This arm carries a drive wheel of an indoor robot and swings about its gear motor's axis. Datum: that axis, and the arm's inner face; "out" is toward the wheel.

- Motor end: a steel sleeve of 50 mm diameter enters from inside. Its 3 mm floor lies between arm and gearbox, whose face has four M4 threads on a 32 mm circle.
- A shim ring, 50 x 62 mm, runs on the inner face around the sleeve.
- The 8 mm shaft passes outward. A pinion boss of 22 mm starts 13.4 mm out.
- Wheel end, 80 mm away and parallel: a 15 mm axle with a 24 mm collar on the outer face, drawn tight from inside by a pin with a 24 mm flange.
- The back plate of a gear case is held on the outer face.
- Worst load: 640 N at the tyre, 51 mm out, held by the pin 26.6 mm inboard of the datum.
- 200 a year.

The load is mainly twist: 640 N × 77.6 mm = 50 N m. I mill the arm from 12.7 mm 6061-T6 plate, which just clears the pinion boss. In the solid section beside the axle, about 41 mm wide, the twist gives some 28 MPa.

A pocket 8 mm deep holds the sleeve square and leaves a 4.7 mm floor for the motor screws. Their heads are countersunk, because the gear case's plate lies on that face. A 12 mm hole passes the shaft.

The motor end has a radius of 32 mm, so the whole 62 mm shim finds a seat. The arm tapers to 18 mm radius at the axle, enough to back the 24 mm collar and flange. A recess of 24.1 x 2 mm centres the flange. The axle bore is chamfered 0.5 mm under the collar. Two M3 threads, 45 mm along the arm and 24 mm apart, hold the gear case's plate.

The part in FreeCAD (millimetres):

```python
"""Swing arm."""

import math
import FreeCAD as App
import Part
from FreeCAD import Vector

sin = lambda a: math.sin(math.radians(a))
cos = lambda a: math.cos(math.radians(a))
Z = Vector(0, 0, 1)
SIDES = (-1, 1)  # either side of a pattern's middle
CLEAR = {3: 3.4, 4: 4.5, 5: 5.5, 6: 6.6, 8: 9}
MODULE = 2
PINION_TEETH = 38
GEAR_TEETH = 42
ARM_L = MODULE * (PINION_TEETH + GEAR_TEETH) / 2
ARM_T = 12.7
ARM_POCKET = 8
ARM_R = 32
ARM_TIP_R = 18
JOURNAL = 50
MOTOR_PCD = 32
SHAFT_D = 8
BEARING_BORE = 15
PLATE_SCREW_AT, PLATE_SCREW_PITCH = 45, 24
PIN_FLANGE = 24
PIN_SUNK = 2


def grid(middle, pitch):
    """The two or four holes of a fixing pattern."""
    return sorted({(middle[0] + i * pitch[0] / 2, middle[1] + j * pitch[1] / 2) for i in SIDES for j in SIDES})


def ring_of(pcd, start=45):
    return [(pcd / 2 * cos(start + 90 * k), pcd / 2 * sin(start + 90 * k)) for k in range(4)]


def holes(part, d, depth, points, normal=Z):
    """Holes in the part being built, from each point against `normal`."""
    return part.cut([Part.makeCylinder(d / 2, depth, Vector(*p), normal * -1) for p in points])


def countersinks(part, d, sink_d, points):
    """90 degree countersinks, down from each point to a hole of diameter `d`."""
    depth = (sink_d - d) / 2
    return part.cut([Part.makeCone(sink_d / 2, d / 2, depth, Vector(*p), Z * -1) for p in points])


ARM_EYE, ARM_SINK, ARM_CHAMFER, PIN_SEAT = SHAFT_D + 4, 9, 0.5, PIN_FLANGE + 0.1
PLATE_SCREWS = grid((PLATE_SCREW_AT, 0), (0, PLATE_SCREW_PITCH))


def arm_outline(pivot_r=ARM_R, axle_r=ARM_TIP_R):
    turn = math.degrees(math.acos((pivot_r - axle_r) / ARM_L))
    pivot_top = Vector(pivot_r * cos(turn), pivot_r * sin(turn), 0)
    pivot_bottom = Vector(pivot_r * cos(turn), -pivot_r * sin(turn), 0)
    axle_top = Vector(ARM_L + axle_r * cos(turn), axle_r * sin(turn), 0)
    axle_bottom = Vector(ARM_L + axle_r * cos(turn), -axle_r * sin(turn), 0)
    edges = [
        Part.Arc(pivot_top, Vector(-pivot_r, 0, 0), pivot_bottom).toShape(),
        Part.LineSegment(pivot_bottom, axle_bottom).toShape(),
        Part.Arc(axle_bottom, Vector(ARM_L + axle_r, 0, 0), axle_top).toShape(),
        Part.LineSegment(axle_top, pivot_top).toShape(),
    ]
    return Part.Face(Part.Wire(edges))


arm = arm_outline().extrude(Z * ARM_T)
arm = holes(arm, JOURNAL, ARM_POCKET, [(0, 0, 0)], Z * -1)
arm = holes(arm, ARM_EYE, ARM_T, [(0, 0, ARM_T)])
arm = holes(arm, PIN_SEAT, PIN_SUNK, [(ARM_L, 0, 0)], Z * -1)

axle = [(ARM_L, 0, ARM_T)]
arm = holes(arm, BEARING_BORE, ARM_T, axle)
arm = countersinks(arm, BEARING_BORE, BEARING_BORE + 2 * ARM_CHAMFER, axle)

arm = holes(arm, 3, ARM_T, [(x, y, ARM_T) for x, y in PLATE_SCREWS])

motor_screws = [(x, y, ARM_T) for x, y in ring_of(MOTOR_PCD)]
arm = holes(arm, CLEAR[4], ARM_T, motor_screws)
arm = countersinks(arm, CLEAR[4], ARM_SINK, motor_screws)

# the mouth of the journal's pocket
mouth = [
    e for e in arm.Edges
    if isinstance(e.Curve, Part.Circle)
    and abs(e.Curve.Radius - JOURNAL / 2) < 1e-4
    and abs(e.Curve.Center.z) < 1e-4
]
arm = arm.makeChamfer(ARM_CHAMFER, mouth)

result = arm
Part.show(result)
```
